A toy dog carries a coloured button on each side of its back, as decoration that must stand up to knocks and small fingers. Each sits in an oval pocket with a flat floor, 19.2 mm across the dog and 14.8 mm along it, whose walls open slightly upward. The datum is the axis of a 2.3 mm hole in that floor, which is 1.2 mm thick; the pocket's centre lies 0.6 mm from it, toward the dog's middle. A 2 × 6 mm tapping screw comes up through the hole from inside the body. The skin of the back is about 7 mm above the pocket floor, and the button should stand at least 4 mm proud of it. One piece should serve both sides, which makes 200,000 a year.

Left and right differ only in which way the pocket is offset from the screw. If the oval foot is symmetrical and sits 0.6 mm off the screw's axis, half a turn makes the same piece fit the other side, and one mould does for both.

I mould it in ABS as a hollow cap with walls of about 1.3 mm. The foot is 18.8 × 14.4 mm, which leaves 0.2 mm all round in the pocket, and the oval keeps the cap from turning on its single screw. It is 12.8 mm high, so it stands nearly 6 mm above the skin, and it narrows to 11.8 × 11.2 mm at the crown. Between 8.8 and 11.6 mm above the foot the oval shifts by 0.6 mm, so if the cap kept its 13.4 mm along the dog there, its front and rear flanks would overhang by about 0.04 mm and catch in the mould. The shoulder at 11.6 mm is therefore 13.0 mm along the dog, and the hollow beneath it narrows by the same 0.4 mm, which gives about 3° of draft.

A central post about 4.3 mm thick takes the screw in a 1.65 mm pilot. The screw enters by 6 − 1.2 = 4.8 mm, and the pilot is 9.8 mm deep, so it cannot bottom. A shallow dish in the crown lies right over the post and takes away plastic where a sink mark would show.

The part in FreeCAD (millimetres):

```python
"""Back boss, as it sits on the dog's left: x points outward, y to the tail, z up.

The screw's axis is at x = y = 0; the foot stands on the pocket's floor at z = 29.5.
"""

import math
import FreeCAD as App
import Part
from FreeCAD import Vector

BOSS_DRAFT = 0.6
SMALL_PILOT = 1.65
BOSS_AT, BOSS_FLOOR, BOSS_TOP = (25.8, 5.6), 29.5, 42.3
BOSS_FOOT, BOSS_SHOULDER, BOSS_CROWN = (9.4, 7.2), (7.0, 6.5), (5.9, 5.6)  # half axes; the shoulder's 6.5 gives the front and rear flanks their draft


def tan(degrees):
    return math.tan(math.radians(degrees))


def post(d, z0, z1, draft=BOSS_DRAFT):
    """A round boss or hole, d across at z0, narrowing toward z1."""
    high = abs(z1 - z0)
    return Part.makeCone(d / 2, d / 2 - high * tan(draft), high, Vector(0, 0, z0), Vector(0, 0, 1 if z1 > z0 else -1))


def oval(at, halves, z, grow=0.0):
    return Part.Wire([Part.Ellipse(Vector(*at, z), halves[0] + grow, halves[1] + grow).toShape()])


def back_boss(inset):
    foot, crown = (BOSS_AT[0] - 0.6, BOSS_AT[1]), BOSS_AT
    low = BOSS_FLOOR - (1 if inset else 0)
    rows = [
        oval(foot, BOSS_FOOT, low, -inset),
        oval(foot, BOSS_FOOT, BOSS_TOP - 4, -0.5 - inset),
        oval(crown, BOSS_SHOULDER, BOSS_TOP - 1.2 - inset, -inset),
        oval(crown, BOSS_CROWN, BOSS_TOP - inset * 1.2, -inset),
    ]
    return Part.makeLoft(rows, True, True).translated(Vector(-BOSS_AT[0], -BOSS_AT[1], 0))


boss = back_boss(0).cut(back_boss(1.3))
boss = boss.fuse(post(4.3, BOSS_TOP - 1, BOSS_FLOOR))
boss = boss.cut(post(SMALL_PILOT, BOSS_FLOOR, BOSS_TOP - 3))

groove_floor = Vector(0, 0, BOSS_TOP - 0.6)
groove = Part.makeCone(4.2, 4.4, 0.7, groove_floor).cut(Part.makeCone(3.2, 3, 0.7, groove_floor))
boss = boss.cut(groove)
boss = boss.cut(post(3.8, BOSS_TOP + 0.1, BOSS_TOP - 0.7, draft=20))

result = boss.removeSplitter()
Part.show(result)
```
